This is the body of a fanless, IP67 servo motor: it sheds the stator's heat at up to 100 °C and carries 119 N m; measure back from its front face, with x across and y up from the axis. A stator 162.25 mm in diameter sits 30 to 185 mm back with potting resin beyond both ends, and end castings 240 mm apart each enter 7 mm on a 161.92 mm O-ringed spigot, held by four M8 bolts at (49, -80) and its quarter turns and a 4 mm dowel at (30, 81.5). On top go a bare 58 x 52 mm box foot centred 209 mm back, with a 36 mm lead passage and four M5 screws 39 x 34 mm apart, and two lifting blocks centred at x -43, 130 mm back, and x 43, 94.5 mm back, each on two M6 screws 35.5 mm apart lengthwise; M12 heads on a 200 mm circle must pass the corners, and we need 3,000 a year.

The section is the same from end to end, so it is extruded in 6063-T6, which conducts well and gives cooling grooves for nothing. It is then sawn, bored, milled, tapped and painted.

The bore is 162 mm, so the stator is shrunk in with 0.25 mm. About 0.10 mm is left at 100 °C, which holds far more than 119 N m without a key. Two grooves, 5 mm wide and 1 mm deep, let the resin lock the stator lengthwise.

The outline is 176 mm across. Its corners are set back to 58 mm from the middle, with the inner angles filled out to a radius of 88 mm, which leaves 3 mm beside an 18 mm M12 head. The wall is 7 mm at the middle of each flat, less 0.8 mm under the box.

A 58 mm wide seat, milled 0.8 mm deep, gives the box a flat, bare face. The M5 threads there run through into the bore. The fine grooves leave 2.8 mm of metal beside the M8 threads, the thinnest place round them. One spare M6 hole sits on top.

The model, in CadQuery:

```python
"""Frame. z = 0 is its front face, Z points forward and Y up.

The lengthwise places among the constants are measured from the motor's mounting face, FLANGE_T in front of that; adding FLANGE_T brings them to this z.
Only FOOT_AT and BOX_SCREWS are measured from BOX_AT, the middle of the box.
"""

import cadquery as cq

PITCH = {3: 0.5, 4: 0.7, 5: 0.8, 6: 1, 8: 1.25, 10: 1.5, 16: 2}
TAP_DRILL = {3: 2.5, 4: 3.3, 5: 4.2, 6: 5, 8: 6.8, 10: 8.5, 16: 14}
LEAD = 0.5  # lead-in chamfer of seats and spigots
SQUARE = 176
HALF = SQUARE / 2
FRAME_L = 240
NOTCH = 58  # the corners are set back to here, for the mounting bolts
FINE_W, FINE_DEPTH = 1.5, 1.3
FLAT_GROOVES = (47.5, 50.5, 53.5)
NOTCH_GROOVES = (67, 70, 73, 76, 79, 82)
WIDE_W, WIDE_DEPTH, WIDE_GROOVES = 4.5, 4, (26, 33.5, 41)
STATOR_BORE = 162
TIE_BOLTS = [(-49, 80), (-80, -49), (49, -80), (80, 49)]
TIE_THREAD = 20
BLOCK_THREAD = 12
BOX_THREAD = 11
DOWEL_AT = (30, 81.5)
DOWEL_SEAT = (3.98, 6.5)
LEAD_HOLE, LEAD_HOLE_AT = 36, -233
BOX_SEAT_W, BOX_SEAT_AT, BOX_SEAT_DEPTH, BOX_SEAT_ROUND = 58, -200, 0.8, 9.525  # milled flat and left bare
RESIN_GROOVES, RESIN_GROOVE_W, RESIN_GROOVE_DEPTH = (-47, -222), 5, 1  # they key the stator's resin both ways
FLANGE_T = 24
BOX_AT = -241.5
BOX_L = 108
FOOT_AT = LEAD_HOLE_AT - BOX_AT
BOX_SCREWS = [(FOOT_AT + x, y) for x in (19.5, -19.5) for y in (-17, 17)]
BOX_BASE = HALF - BOX_SEAT_DEPTH
BLOCK_PITCH = 35.5
BLOCK_OFFSET = 43
BLOCKS = [(-154, -BLOCK_OFFSET), (-154 + BLOCK_PITCH, BLOCK_OFFSET)]
BLOCK_SCREWS = [(x + side * BLOCK_PITCH / 2, y) for x, y in BLOCKS for side in (-1, 1)]
SPARE_HOLE, SPARE_MOUTH = (BLOCKS[0][0] + 1.5 * BLOCK_PITCH, -BLOCK_OFFSET), 7.5


def turned(*corners):
    """A solid of revolution about Z, from corners (radius, z)."""
    return cq.Workplane("XZ").polyline(corners).close().revolve(360, (0, 0, 0), (0, 1, 0))


def band(inner, outer, z0, z1):
    return turned((inner, z0), (outer, z0), (outer, z1), (inner, z1))


def drill_depth(size, depth):
    """How deep the tap drill's full diameter goes under a blind thread."""
    return depth + 1.6 * PITCH[size]


def drilled(d, depth):
    """A drill's blind hole, from z = 0 down."""
    return turned((0, 1), (d / 2, 1), (d / 2, -depth), (0, -depth - 0.3 * d))


def tapped(size, depth, mouth=None):
    """A blind tapped hole with a chamfered mouth, from z = 0 down."""
    r, core, floor = size / 2, TAP_DRILL[size] / 2, -drill_depth(size, depth)
    rim = mouth / 2 if mouth else r + 0.25
    return turned((0, 1), (rim, 1), (rim, 0), (r, r - rim), (r, -depth), (core, -depth), (core, floor), (0, floor - 0.6 * core))


def from_front(x, y):
    return cq.Location((x, y, 0))


def from_below(x, y, z):
    return cq.Location((x, y, z), (180, 0, 0))


def from_top(x, y, z):
    """A place on a face that looks along +Y."""
    return cq.Location((x, y, z), (-90, 0, 0))


def placed(hole, places):
    """Copies of a hole at all the places."""
    return cq.Compound.makeCompound([hole.val().moved(place) for place in places])


def bar(width, height):
    return cq.Workplane("XY").rect(width, height).extrude(-FRAME_L).edges("|Z").fillet(1.5)


def housing():
    """The cross-shaped bar with its wide and narrow grooves."""
    core = (
        cq.Workplane("XY").circle(HALF).extrude(-FRAME_L)
        .intersect(cq.Workplane("XY").rect(SQUARE - 20, SQUARE - 20).extrude(-FRAME_L))
    )
    body = bar(SQUARE, 2 * NOTCH).union(bar(2 * NOTCH, SQUARE)).union(core)
    wide = (
        cq.Workplane("XY")
        .pushPoints([(side * HALF, way * y) for side in (-1, 1) for way in (-1, 1) for y in WIDE_GROOVES])
        .rect(2 * WIDE_DEPTH, WIDE_W)
        .extrude(-FRAME_L)
        .edges("|Z")
        .fillet(1.2)
    )
    spots = [(HALF, y) for y in FLAT_GROOVES] + [(NOTCH, y) for y in NOTCH_GROOVES]
    fine = (
        cq.Workplane("XY")
        .pushPoints([(side * x, way * y) for x, y in spots for side in (-1, 1) for way in (-1, 1)])
        .slot2D(2 * FINE_DEPTH, FINE_W)
        .extrude(-FRAME_L)
    )
    return body.cut(wide).cut(fine).cut(fine.rotate((0, 0, 0), (0, 0, 1), 90))


def resin_key(z):
    return band(STATOR_BORE / 2 - 1, STATOR_BORE / 2 + RESIN_GROOVE_DEPTH, z - RESIN_GROOVE_W / 2, z + RESIN_GROOVE_W / 2)


bore = STATOR_BORE / 2
frame = housing().cut(
    turned((0, 0), (bore + LEAD, 0), (bore, -3 * LEAD), (bore, 3 * LEAD - FRAME_L), (bore + LEAD, -FRAME_L), (0, -FRAME_L))
)
for station in RESIN_GROOVES:
    frame = frame.cut(resin_key(station + FLANGE_T))

box_seat = (
    cq.Workplane("XZ", origin=(0, HALF, BOX_SEAT_AT + FLANGE_T - BOX_L / 2))
    .rect(BOX_SEAT_W, BOX_L)
    .extrude(BOX_SEAT_DEPTH)
    .edges("|Y")
    .fillet(BOX_SEAT_ROUND)
)
lead_hole = (
    cq.Workplane("XZ", origin=(0, HALF, LEAD_HOLE_AT + FLANGE_T))
    .circle(LEAD_HOLE / 2)
    .extrude(15, both=True)
)
tie_places = [from_front(x, y) for x, y in TIE_BOLTS] + [from_below(x, y, -FRAME_L) for x, y in TIE_BOLTS]
dowel_places = [from_front(*DOWEL_AT), from_below(*DOWEL_AT, -FRAME_L)]
block_places = [from_top(y, HALF, x + FLANGE_T) for x, y in BLOCK_SCREWS]
spare_place = from_top(SPARE_HOLE[1], HALF, SPARE_HOLE[0] + FLANGE_T)
box_places = [from_top(y, BOX_BASE, BOX_AT + x + FLANGE_T) for x, y in BOX_SCREWS]

result = (
    frame.cut(box_seat)
    .cut(placed(tapped(8, TIE_THREAD), tie_places))
    .cut(placed(drilled(*DOWEL_SEAT), dowel_places))
    .cut(placed(tapped(6, BLOCK_THREAD), block_places))
    .cut(placed(tapped(6, BLOCK_THREAD, mouth=SPARE_MOUTH), [spare_place]))
    .cut(placed(tapped(5, BOX_THREAD), box_places))
    .cut(lead_hole)
)
```
